- Job: close the back of a robot arm's cast base and carry all its outside connections.
- Casting, with heights from the base's underside and widths from its centreline: the end face is 156 mm wide and runs from 16 to 210 mm high at its sides and from 15 to 211.5 mm in the middle, with corner radii of 4 mm below and 9 mm above. Its opening is 122 mm wide, from 32 to 189 mm high.
- Eight M4 threads in the casting, 69 mm either side, at heights of 42, 93, 144 and 195 mm.
- To be carried: one M32 socket (nut 36 mm across flats), two M20 sockets (nuts 24 mm), four M8 air unions (nuts 13 mm) and one M4 earth screw. All nuts are inside.
- People push and pull plugs by hand, with up to 100 N.
- Indoor workshop, IP40, visible. 3,000 a year.

Everything here is a hole in a flat sheet, so I laser cut it from 3 mm 5052-H32, deburr it and paint its outside and edges. The inside stays bare, because paint under the earth screw's lug and the socket nuts could cut the plate off from earth. No tool has to be paid for, and a changed socket only changes the cutting file.

The outline is 154 × 192 mm, which leaves about 1 to 2.5 mm of casting showing all round and hides small differences between the two.

The large socket sits in the middle at 88 mm, with the two M20 sockets 40 mm to either side. Over their corners the nuts measure 41.6 and 27.7 mm, so 5 mm remains between them. The air unions stand in a row below, at 50 mm, with a 22 mm pitch that leaves 7 mm between nut corners. The earth screw has its own place at 130 mm, away from the plugs. Socket and union holes are 0.4 mm over their threads.

The part in FreeCAD (millimetres):

```python
"""Connector plate, drawn flat as seen from outside: x across from the centreline, y up from the base's underside, outer face at z = 3."""

import math
import FreeCAD as App
import Part
from FreeCAD import Vector

BASE_H = 213
BOX_W, BOX_Z0, BOX_EDGE = 156, 15, 9
PLATE_T = 3
SOCKETS = {"power": (0, 88, 32), "signal": (40, 88, 20), "user": (-40, 88, 20)}  # across, height and thread
INLETS, EARTH_AT = [(u, 50) for u in (-33, -11, 11, 33)], (-40, 130)


def both(points):
    """The points and their mirror images about the second axis."""
    return [(s * u, v) for u, v in points for s in (1, -1)]


def rounded(corners):
    """The closed line round an anticlockwise polygon with rounded corners (u, v, r)."""
    arcs = []
    for k, (u, v, r) in enumerate(corners):
        here = Vector(u, v, 0)
        back, on = ((Vector(*corners[i % len(corners)][:2], 0) - here).normalize() for i in (k - 1, k + 1))
        half = back.getAngle(on) / 2
        trim = r / math.tan(half)
        middle = here + (back + on).normalize() * (r / math.sin(half) - r)
        arcs.append((here + back * trim, middle, here + on * trim))
    edges = []
    for (start, middle, end), (following, _, _) in zip(arcs, arcs[1:] + arcs[:1]):
        edges.append(Part.Arc(start, middle, end).toShape())
        edges.append(Part.LineSegment(end, following).toShape())
    return Part.Wire(edges)


CLEAR = {3: 3.4, 4: 4.5, 5: 5.5}

PANEL_THREADS = both([(BOX_W / 2 - 9, z) for z in (42, 93, 144, 195)])


def plate(face, thickness, holes):
    """A flat piece of sheet on z = 0, with round holes (points, diameter)."""
    sheet = face.extrude(Vector(0, 0, thickness))
    drills = [Part.makeCylinder(d / 2, thickness + 2, Vector(u, v, -1)) for points, d in holes for u, v in points]
    return sheet.cut(drills)


edge = rounded([(-BOX_W / 2 + 1, BOX_Z0 + 2, 4), (BOX_W / 2 - 1, BOX_Z0 + 2, 4), (BOX_W / 2 - 1, BASE_H - 4, BOX_EDGE), (-BOX_W / 2 + 1, BASE_H - 4, BOX_EDGE)])
sockets = [([(u, v)], d + 0.4) for u, v, d in SOCKETS.values()]

result = plate(Part.Face(edge), PLATE_T, [(PANEL_THREADS + [EARTH_AT], CLEAR[4]), (INLETS, 8.4), *sockets])
Part.show(result)
```
